- Closes a servo motor's housing, guides the rear bearing and carries the encoder. Datum: the housing's rear face, Z rearward, +Y the cable side.
- Housing: 40 mm square, bore 37, liquid sealant on its rear face; 2 mm dowel, 2 proud, at (12.3, -17.5).
- Two M3 tie screws on a 46 mm circle at 135° and 315°, 6 mm washers at Z 6.5.
- Two M4 mounting screws, heads 7 mm, pass along the outside of the body on the same circle at 45° and 225°; the housing's corners are cut back and grooved for them.
- Bearing 6 x 15 x 5 from Z 3.5 to 8.5, free to slide; a wave washer behind it needs 1.0 mm. 34 N radial, 18 N axial.
- Winding: 34.8 across, up to Z 0; its socket, 9 wide, Y 10.1 to 14.8, up to Z 3.5.
- Encoder's spring: two M2 screws at (0, ±14.3), on Z 12.5.
- Cover: bore 36.2, rim at Z 9.5, O-ring 34.5 x 1, M1.6 screws at (±18.2, ±10.6).
- Cable cap on the plane Y 20: M2 screws at X ±7.5, Z 2. A plug 6.8 wide, 7.25 over its key, enters at Z 1.5.
- An M3 earth lug inside.
- IP65; 20,000 yearly.

Nearly every face of this bracket serves another neighbour, so a die casting in A380 pays: the die gives the hub, earth pad, notch and screw seats, and turning is left for the fits.

A spigot of 36.98 mm centres it in the housing. The bearing's seat is 15.01 mm, slightly loose, so the washer can push the bearing along it. The hub wall round it is 2.1 mm. The floor behind is 3 mm thick and takes the M2 threads of the encoder's spring.

For the cover there is a 36.1 mm pilot with a groove of 34.6 mm. Against the 36.2 mm bore that leaves 0.8 mm for a 1 mm cord, a squeeze of 20%.

The plug enters through a notch 8 mm wide. The pad round it is milled flat at Y 20, as the seat of the cap's seal, and the cap's screw holes end blind so that they can't leak.

The part in build123d (millimetres):

```python
"""Rear bracket. Z 0 is the motor's mounting face; the housing's rear face, the brief's datum, is at Z 45.5."""

import math
from functools import cache
from build123d import *

FRAME = 40
CORNER = 1.2                    # broken corners
RELIEF = 8.8                    # the two corners that are cut back for the mounting screws
GROOVE_R = 3.7                  # passes the head of an M4 socket screw
BOLT_CIRCLE = 46
MOUNT_ANGLES, TIE_ANGLES = (45, 225), (135, 315)
TIE_HOLE = 3.4
LEAD_IN = 0.3
STOCK = 0.4                     # on the turned faces of the die castings
SPIGOT_H = 2.6                  # less a lead-in here and one in the housing's bore, it centres on a land of 2
DOWEL_AT = (12.3, -17.5)
DOWEL_L = 5
DOWEL_IN = 3
DOWEL_HOLE = 2.1
DOWEL_ROOM = 0.7
BRACKET_Z = 45.5
PARTING_Z, TIE_SEAT_Z, SQUARE_Z = 49, 52, 53
COVER_Z = 55
REGISTER_PLAY = 0.02
STEP_R = 19.5
FLAT_W = 21
EAR_END = 12.5
COVER_SCREW_X, COVER_SCREW_Y, COVER_THREAD, COVER_THREAD_DEPTH = 18.2, 10.6, 1.6, 4.2
COVER_TAP_HOLE, COVER_TAP_DEPTH = 1.25, 4.9
REAR_ROOM_R, REAR_FLOOR_Z, REAR_FACE_Z = 17.4, 55, 58
RING_ROOM_R, RING_ROOM_Z = 17.7, 46     # bored round the end of the winding
REAR_SEAT_D, REAR_HUB_R, REAR_HUB_Z, REAR_SHAFT_HOLE = 15.01, 9.6, 48.5, 7
COVER_SEAT_D, COVER_PLAY = 36.2, 0.1
SEAL_GROOVE_D = 34.6
SEAL_GROOVE_W = 1.5
SEAL_Z = 56.45
NOTCH_W, NOTCH_END = 8, 51.5
EARTH_R, EARTH_ANGLE, EARTH_Z, EARTH_THREAD = 13.5, 10, 53, 3
HOUSING_BORE = 37
FOOT_R = 14.3
SMALL_THREAD = 2
CAP_HALF = 9.7
CAP_SCREW_Y = 7.5
CAP_SCREW_L = 5
CAP_TAP_HOLE = 1.6
POWER_CAP = dict(z=47.5, height=11, shoulder=3, rear=(6.6, 3.9), lead=6.4, lead_z=5, bush=4.2, ears=11.2, outlet=(-12.2, 0, 0),
                 plan=[(-12.2, -CAP_HALF), (3.4, -CAP_HALF), (6.8, -5.7), (6.8, 5.7), (3.4, CAP_HALF), (-12.2, CAP_HALF)])
LOW = (Align.CENTER, Align.CENTER, Align.MIN)


def polar(r, angle):
    return r * math.cos(math.radians(angle)), r * math.sin(math.radians(angle))


def turned(point, angle):
    """A corner (x, y) or (x, y, radius), turned about the origin."""
    c, s = polar(1, angle)
    return (c * point[0] - s * point[1], s * point[0] + c * point[1], *point[2:])


def both_sides(half):
    """The corners of an outline that is symmetric about X, from those above it."""
    return [*half, *((x, -y, *r) for x, y, *r in reversed(half) if abs(y) > 1e-9)]


def outline(corners, plane=Plane.XY):
    """A sketch through corners (x, y), or (x, y, radius) where they are rounded."""
    area = sum(a[0] * b[1] - b[0] * a[1] for a, b in zip(corners, [*corners[1:], corners[0]]))
    with BuildSketch(plane) as sketch:
        Polygon(*[c[:2] for c in corners[::1 if area > 0 else -1]], align=None)
        for x, y, *radius in corners:
            if radius:
                fillet(sketch.vertices().sort_by_distance((x, y, 0))[0], radius[0])
    return sketch.sketch


def section(corners):
    """Half the section of a round piece, by corners (r, z)."""
    return outline(corners, Plane.XZ)


def drafted(sketch, length, angle):
    """A sketch extruded up or down along Z, its walls leaning in by the draft angle."""
    base, way = sketch.faces()[0].center().Z, (0, 0, math.copysign(1, length))
    with BuildPart() as part:
        extrude(sketch, abs(length), dir=way)
        draft([f for f in part.faces() if abs(f.normal_at().Z) < 0.5], Plane((0, 0, base), z_dir=way), angle)
    return part.part


def ridges(solid):
    """The sharp outside edges of a solid: on a core, they would leave notches in the moulding."""
    found = []
    for edge in solid.edges():
        normals = [face.normal_at(edge @ 0.5) for face in solid.faces() if edge in face.edges()]
        if len(normals) == 2 and normals[0].dot(normals[1]) < 0.9 and not solid.is_inside(edge @ 0.5 + (normals[0] - normals[1]).normalized() * 0.05):
            found.append(edge)
    return ShapeList(found)


def cap_hole_depths(cap):
    """Thread and drilled depth under a cap's screws: the thread ends 0.65 past the screw's tip, the drilled hole 0.65 past the thread."""
    tip = CAP_SCREW_L - cap["shoulder"]
    return tip + 0.65, tip + 1.3


MOUNT_HOLES = [polar(BOLT_CIRCLE / 2, a) for a in MOUNT_ANGLES]
TIE_HOLES = [polar(BOLT_CIRCLE / 2, a) for a in TIE_ANGLES]
COVER_SCREWS = [(x * COVER_SCREW_X, y * COVER_SCREW_Y) for x in (-1, 1) for y in (-1, 1)]
FOOT_HOLES = [(0, FOOT_R), (0, -FOOT_R)]
CAP_SCREWS = [(0, CAP_SCREW_Y), (0, -CAP_SCREW_Y)]
EARTH_AT = polar(EARTH_R, EARTH_ANGLE)
POWER_SEAT = Plane((0, FRAME / 2, POWER_CAP["z"]), x_dir=(0, 0, 1), z_dir=(0, 1, 0))


def frame_outline(z, grooved=True):
    """The square of the body: two corners broken, the other two cut back and grooved."""
    h, back = FRAME / 2, RELIEF if grooved else CORNER
    half = [(h, h - back, 1), (h - back, h, 1), (CORNER - h, h, 0.8), (-h, h - CORNER, 0.8)]
    with BuildSketch(Plane.XY.offset(z)) as sketch:
        add(outline(half + [turned(c, 180) for c in half]))
        if grooved:
            with Locations(*MOUNT_HOLES):
                Circle(GROOVE_R, mode=Mode.SUBTRACT)
            fillet([v for v in sketch.vertices() if any(abs(math.dist((v.X, v.Y), c) - GROOVE_R) < 0.01 for c in MOUNT_HOLES)], 0.5)
    return sketch.sketch


SWING = FRAME * 0.75            # beyond the corners


def barrel_outline(z, radius, flat_y):
    """The round section of the bracket's step under the cover, with its raised flat on the cable side."""
    with BuildSketch(Plane.XY.offset(z)) as sketch:
        Circle(radius)
        Rectangle(FLAT_W, flat_y, align=(Align.CENTER, Align.MIN))
        corners = [v for v in sketch.vertices() if abs(abs(v.X) - FLAT_W / 2) < 0.01]
        fillet([v for v in corners if v.Y < flat_y - 0.01], 1.9)
        fillet([v for v in sketch.vertices() if abs(abs(v.X) - FLAT_W / 2) < 0.01 and v.Y > flat_y - 0.01], 2.2)
    return sketch.sketch


def ear_outline(z, half, end, turn):
    """A bar that carries two of the cover's screws, from a tie screw to a cut-back corner."""
    edge = FRAME - RELIEF + 1.4 * (half - FRAME / 2)
    bar = [(half, -end, 1.2), (half, edge - half, 1.2), (edge - 14, 14), (12, 14), (12, -end)]
    return outline([turned(c, turn) for c in bar], Plane.XY.offset(z))


def notch_tool():
    """The notch through which the phase plug and the earth core enter the rear bracket."""
    front = BRACKET_Z - SPIGOT_H - STOCK
    with BuildPart() as part:
        extrude(outline([(-NOTCH_W / 2 - 0.4, front), (NOTCH_W / 2 + 0.4, front), (NOTCH_W / 2, NOTCH_END, 1.5), (-NOTCH_W / 2, NOTCH_END, 1.5)],
                        Plane.XZ.offset(-FRAME / 2 - 1)), 7)
    return part.part


def cap_pad():
    """A pad on the cable side, milled level with the housing as a seat for the power cap's seal."""
    front, top, face, half = BRACKET_Z - STOCK, COVER_Z + STOCK, FRAME / 2, FLAT_W / 2
    with BuildPart() as part:
        extrude(outline([(face - 1, front), (face + 0.25, front), (face + 0.42, PARTING_Z), (face + 0.2, top), (face - 1, top)], Plane.YZ), half, both=True)
        side = [(half - 0.4, front), (half - 0.2, PARTING_Z), (half - 0.4, SQUARE_Z - 0.5), (half - 2.7, top)]
        extrude(outline([*side, *((-x, z) for x, z in reversed(side))], Plane.XZ), FRAME, both=True, mode=Mode.INTERSECT)
    return part.part


@cache
def rear_blank():
    """The outside of the rear bracket as cast: drafted both ways from the parting."""
    front, top = BRACKET_Z - SPIGOT_H - STOCK, COVER_Z + STOCK
    spigot, seat = HOUSING_BORE / 2 + STOCK, COVER_SEAT_D / 2 + STOCK
    with BuildPart() as step:
        add(drafted(barrel_outline(SQUARE_Z, STEP_R, FRAME / 2), top - SQUARE_Z, 3))
        for turn in (0, 180):
            add(drafted(ear_outline(SQUARE_Z, FRAME / 2 + 0.3, EAR_END + 1, turn), top - SQUARE_Z, 3))
        with Locations((0, 0, PARTING_Z)):
            Box(FRAME + 2, FRAME + 2, SQUARE_Z - PARTING_Z, align=LOW)
    with BuildPart() as part:
        add(drafted(frame_outline(PARTING_Z), top - PARTING_Z, 2))
        add(step.part, mode=Mode.INTERSECT)
        for angle in TIE_ANGLES:
            corners = [turned(c, angle - 45) for c in [(EAR_END - 0.2, EAR_END - 0.2, 3.9), (FRAME, EAR_END - 0.2), (FRAME, FRAME), (EAR_END - 0.2, FRAME)]]
            pocket = drafted(outline(corners, Plane.XY.offset(top)), TIE_SEAT_Z - top, 3)
            add(pocket.fillet(0.5, pocket.faces().sort_by(Axis.Z)[0].edges()), mode=Mode.SUBTRACT)
        add(drafted(frame_outline(PARTING_Z), BRACKET_Z - STOCK - PARTING_Z, 2.5))
        add(cap_pad())
        revolve(section([(0, front), (spigot - 0.1, front), (spigot + 0.05, BRACKET_Z), (0, BRACKET_Z)]))
        revolve(section([(0, COVER_Z), (seat + 0.1, COVER_Z), (seat - 0.1, REAR_FACE_Z + STOCK), (0, REAR_FACE_Z + STOCK)]))
    return part.part


@cache
def rear_room():
    """What the die's core leaves hollow in the rear bracket, round the bearing hub and the earth pad."""
    front, seat, hole = BRACKET_Z - SPIGOT_H - STOCK, REAR_SEAT_D / 2 - STOCK, REAR_SHAFT_HOLE / 2 - STOCK
    with BuildPart() as part:
        revolve(section([(0, front), (REAR_ROOM_R, front), (REAR_ROOM_R - 0.6, REAR_FLOOR_Z, 2), (REAR_HUB_R + 0.45, REAR_FLOOR_Z, 1),
                         (REAR_HUB_R, REAR_HUB_Z - STOCK), (seat + 0.1, REAR_HUB_Z - STOCK), (seat - 0.35, REAR_FLOOR_Z - STOCK, 0.8),
                         (hole, REAR_FLOOR_Z - STOCK), (hole - 0.35, REAR_FACE_Z + STOCK), (0, REAR_FACE_Z + STOCK)]))
        pad = [turned(c, EARTH_ANGLE) for c in both_sides([(REAR_HUB_R - 1.2, 3.4), (REAR_ROOM_R + 1, 3.4)])]
        add(drafted(outline(pad, Plane.XY.offset(REAR_FLOOR_Z + 0.5)), EARTH_Z - REAR_FLOOR_Z - 0.5, 7), mode=Mode.SUBTRACT)
        add(notch_tool())
        fillet(ridges(part.part).filter_by_position(Axis.Z, EARTH_Z - 0.1, REAR_FLOOR_Z + 0.1), 0.5)
    return part.part


seat, spigot, front = REAR_SEAT_D / 2, (HOUSING_BORE - REGISTER_PLAY) / 2, BRACKET_Z - SPIGOT_H
hole, pilot, groove = REAR_SHAFT_HOLE / 2, (COVER_SEAT_D - COVER_PLAY) / 2, SEAL_GROOVE_D / 2
with BuildPart() as part:
    add(rear_blank())
    add(rear_room(), mode=Mode.SUBTRACT)
    revolve(section([(hole, REAR_FACE_Z), (hole, REAR_FLOOR_Z), (seat, REAR_FLOOR_Z), (seat, REAR_HUB_Z + LEAD_IN), (seat + LEAD_IN, REAR_HUB_Z),
                     (EARTH_R, REAR_HUB_Z), (EARTH_R, RING_ROOM_Z), (RING_ROOM_R, RING_ROOM_Z), (RING_ROOM_R, front),
                     (spigot - LEAD_IN, front), (spigot, front + LEAD_IN), (spigot, BRACKET_Z),
                     (SWING, BRACKET_Z), (SWING, COVER_Z), (pilot, COVER_Z), (pilot, SEAL_Z - SEAL_GROOVE_W / 2), (groove, SEAL_Z - SEAL_GROOVE_W / 2),
                     (groove, SEAL_Z + SEAL_GROOVE_W / 2), (pilot, SEAL_Z + SEAL_GROOVE_W / 2), (pilot, REAR_FACE_Z - LEAD_IN), (pilot - LEAD_IN, REAR_FACE_Z)]),
            mode=Mode.INTERSECT)
    with Locations(*[(*at, TIE_SEAT_Z) for at in TIE_HOLES]):
        Cylinder(TIE_HOLE / 2, 20, mode=Mode.SUBTRACT)
    with Locations(*[(*at, COVER_Z) for at in COVER_SCREWS]):
        Hole(COVER_THREAD / 2, COVER_THREAD_DEPTH)
        Hole(COVER_TAP_HOLE / 2, COVER_TAP_DEPTH)
    with Locations(*[(*at, REAR_FACE_Z) for at in FOOT_HOLES]):
        Hole(SMALL_THREAD / 2, REAR_FACE_Z - REAR_FLOOR_Z + 0.5)
    with Locations((*EARTH_AT, REAR_FACE_Z)):
        Hole(EARTH_THREAD / 2, REAR_FACE_Z - EARTH_Z + 0.5)
    with Locations(Plane((*DOWEL_AT, BRACKET_Z), z_dir=(0, 0, -1))):
        Hole(DOWEL_HOLE / 2, DOWEL_L - DOWEL_IN + DOWEL_ROOM)
    with Locations(POWER_SEAT):
        Box(FRAME, FRAME, 1, align=LOW, mode=Mode.SUBTRACT)
        with Locations(*CAP_SCREWS):
            for d, depth in zip((SMALL_THREAD, CAP_TAP_HOLE), cap_hole_depths(POWER_CAP)):
                Hole(d / 2, depth)

result = part.part
```
